The case carries the drive of a vacuum robot's brush roller and closes the left end of its tray. Datum: the roller axis on the tray's end face; z points outward.

The tray's end is a tunnel of 20.5 inside and 22.5 outside radius, flat 12 below the axis. It has a 2.5 mm peg hole 24.5 behind and 8.3 below, and 2.2 mm screws 24.5 ahead and 8.3 below, and 14.5 behind and 20 above.

The roller's pulley runs in a 688 bearing (8 × 16 × 5). A gear with a belt pulley turns on a 2 × 14 pin, 4.8 ahead and 27.1 above; it is 24.2 across and starts at z 3.2. The motor lies inboard, its axis 18.4 ahead and 33.5 above, with a boss of 10 × 2 and M2.5 × 4 screws 16 apart. Moving parts end at z 12.4, save for a 4 mm stub on the roller axis that ends at 14.2, and a separate cover closes the case and holds the pin's outer end, at z 15, in a blind hole of 2.03 mm that starts at z 12.6. Stay within z 18.

The belt has 50 teeth of 2 mm pitch and pulls up to 13 N. 50,000 a year.

Three axes have to keep their distances, so one moulding holds all of them. With pulleys of 14 and 30 teeth, a 50-tooth belt fits at 27.53 mm between centres. The mould fixes that distance, and I need no tensioner.

The case is an ABS box 13.4 mm deep with a 2 mm floor, its outline drawn tight round the bearing, gear and motor. The same floor spreads into a flange that shuts the tray. One moulded peg and two screws place it.

The bearing is bonded into a boss 19.6 mm across, whose bore widens toward its mouth as a lead-in. Under the motor's screw heads the floor is thinned to 1.5 mm, so that the 4 mm screws reach 2.5 mm into the motor. The gear's pin is pressed into a blind seat, 2 mm deep. Alone, that seat would see about 80 MPa from the belt's pull, twice what ABS bears, so the cover has to hold the pin's outer end. Nothing is undercut, so two mould halves suffice.

The model, in build123d:

```python
"""Drive case. Closes the tray's left end; carries the motor, the gear stage and the belt."""

import math
from build123d import *

DRAFT = 0.7
SLOPE = math.tan(math.radians(DRAFT))
CORNER_R = 1
THIN = 2  # the case's floor, and the tray's wall
SMALL_PILOT, SMALL_CLEAR, SMALL_BOSS = 1.7, 2.4, 5  # for tapping screws 2.2
PIN_SEAT = 1.97
MOTOR_SEAT = 1.5  # under the heads of the screws M2.5 x 4, which then enter their motor by one diameter
WHEEL_STAGES = [(0.5, 13, 47), (0.6, 12, 50), (0.8, 12, 46)]  # module, teeth of pinion and wheel
LOW_GEAR = (3.2, 7)
ROLLER_Z = 19
TRAY_Z = 7
TRAY_R = 20.5
ROLLER_STAGE = WHEEL_STAGES[0]
BELT_C = 27.53
BELT_ANGLE, MOTOR_ANGLE, DRIVE_DEPTH = 100, 155, 13.4
DRIVE_R = (13.4, 14.8, 13.2)
DRIVE_PEG, DRIVE_SCREWS = (24.5, -8.3), [(-24.5, -8.3), (14.5, 20)]
DRIVE_COVER_SCREWS = [(14, 8), (-22.2, 10.2), (2, 41.6)]
MOTOR_385_BOSS = 10  # boss round the shaft, diameter
MOTOR_385_SCREWS = [-8, 8]  # threads in the motor's front, from its middle


def polar(r, angle, about=(0, 0)):
    return about[0] + r * math.cos(math.radians(angle)), about[1] + r * math.sin(math.radians(angle))


def closed(edges):
    face = Face(Wire(edges))
    return face if face.normal_at().Z > 0 else -face


def outline(*corners):
    """A sketch through corners (x, y), or (x, y, radius) where the corner is rounded."""
    edges, ends = [], []
    for before, here, after in zip(corners[-1:] + corners[:-1], corners, corners[1:] + corners[:1]):
        start = end = point = Vector(*here[:2])
        if len(here) > 2 and here[2]:
            u, v = ((Vector(*other[:2]) - point).normalized() for other in (before, after))
            half = math.radians(u.get_angle(v)) / 2
            start, end = (point + way * (here[2] / math.tan(half)) for way in (u, v))
            edges.append(Edge.make_three_point_arc(start, point + (u + v).normalized() * (here[2] / math.sin(half) - here[2]), end))
        ends.append((start, end))
    return closed(edges + [Edge.make_line(a[1], b[0]) for a, b in zip(ends, ends[1:] + ends[:1]) if (a[1] - b[0]).length > 1e-6])


def rect(x0, x1, y0, y1, r=0):
    return outline((x0, y0, r), (x1, y0, r), (x1, y1, r), (x0, y1, r))


def disc(d, at=(0, 0)):
    return Pos(*at) * Face(Wire.make_circle(d / 2))


def hull(*circles):
    """The band round circles (x, y, radius), listed anticlockwise."""
    pairs = list(zip(circles, circles[1:] + circles[:1]))
    normals = [math.degrees(math.atan2(b[1] - a[1], b[0] - a[0]) - math.acos((a[2] - b[2]) / math.dist(a[:2], b[:2]))) for a, b in pairs]
    lines = [Edge.make_line(polar(a[2], n, a), polar(b[2], n, b)) for (a, b), n in zip(pairs, normals)]
    arcs = [Edge.make_three_point_arc(*(polar(c[2], m + k * ((n - m) % 360) / 2, c) for k in range(3))) for c, m, n in zip(circles, normals[-1:] + normals[:-1], normals)]
    return closed(lines + arcs)


def prism(sketch, z0, z1, draft=DRAFT):
    """The sketch extruded from z0, where it has its size, to z1, with draft."""
    solid = Solid.extrude(Pos(0, 0, z0) * sketch.face(), (0, 0, z1 - z0))
    if not draft:
        return solid
    return solid.draft([f for f in solid.faces() if abs(f.normal_at().Z) < 0.5], Plane((0, 0, z0), z_dir=(0, 0, z1 - z0)), draft)


def edges_at(shape, z):
    """The edges that lie level at that height."""
    return [edge for edge in shape.edges() if all(abs((edge @ t).Z - z) < 0.001 for t in (0, 0.4, 1))]


def pocket(sketch, mouth, floor, r=CORNER_R):
    """A drafted hollow, rounded between its walls and its floor."""
    solid = prism(sketch, mouth, floor)
    return solid.fillet(r, edges_at(solid, floor))


def rod(d, z0, z1, at=(0, 0)):
    return prism(disc(d, at), z0, z1, 0)


def peg(d, z0, z1, at=(0, 0)):
    """A drafted round feature that is d across at its narrow end, z1."""
    return prism(disc(d + 2 * SLOPE * abs(z1 - z0), at), z0, z1)


def turned(*corners):
    """A section in radius and z, revolved."""
    return Solid.revolve(Plane.XZ * outline(*corners), 360, Axis.Z)


def seat(d, floor, mouth, at=(0, 0), grip=2.9):
    """A bore that grips next to its floor, and widens toward its mouth as a lead-in."""
    way = math.copysign(1, mouth - floor)
    return Pos(*at) * turned((0, floor), (d / 2, floor), (d / 2, floor + way * grip), (d / 2 + 0.25, mouth + way), (0, mouth + way))


def join(*shapes):
    add(list(shapes))


def cut(*shapes):
    add(list(shapes), mode=Mode.SUBTRACT)


IDLER_AT = polar(BELT_C, BELT_ANGLE)
ROLLER_MOTOR_AT = polar(ROLLER_STAGE[0] * sum(ROLLER_STAGE[1:]) / 2, MOTOR_ANGLE, IDLER_AT)


def motor_mount():
    """The holes for a motor 385, its screws on y, and the recess for their heads."""
    return [rod(MOTOR_385_BOSS + 0.1, -1, 3), *(rod(2.8, -1, 3, (0, y)) for y in MOTOR_385_SCREWS), prism(hull(*((0, y, 2.7) for y in MOTOR_385_SCREWS)), MOTOR_SEAT, 3, 0)]


def drive_outline(grow=0):
    return hull((0, 0, DRIVE_R[0] + grow), (*IDLER_AT, DRIVE_R[1] + grow), (*ROLLER_MOTOR_AT, DRIVE_R[2] + grow))


def drive_with_ears():
    return drive_outline() + [disc(SMALL_BOSS + 0.4, at) for at in DRIVE_COVER_SCREWS]


foot = TRAY_Z - ROLLER_Z
end = (disc(2 * (TRAY_R + THIN)) + rect(-22.7, 22.7, foot, 0) + rect(-27.6, 27.6, foot, foot + 7, 1) + disc(6.4, DRIVE_SCREWS[1])) & rect(-40, 40, foot, 40)
with BuildPart() as case:
    join(prism(end + drive_outline(-1) + disc(29, ROLLER_MOTOR_AT), 0, THIN, 0), prism(drive_with_ears(), 0, DRIVE_DEPTH))
    cut(pocket(drive_outline(-1.8), DRIVE_DEPTH, THIN))
    join(peg(19.6, 1, 6.2), peg(2.3, 1, -4, DRIVE_PEG), rod(5, 1, LOW_GEAR[0] - 0.2, IDLER_AT))
    cut(seat(16.06, 1.2, 6.2), rod(14, -1, 2), *(Pos(*ROLLER_MOTOR_AT) * Rot(0, 0, MOTOR_ANGLE) * hole for hole in motor_mount()),
        rod(PIN_SEAT, 0.9, 4, IDLER_AT), *(rod(SMALL_CLEAR, -1, 3, at) for at in DRIVE_SCREWS), *(peg(SMALL_PILOT - 0.2, DRIVE_DEPTH + 1, 1.5, at) for at in DRIVE_COVER_SCREWS))

result = case.part
```
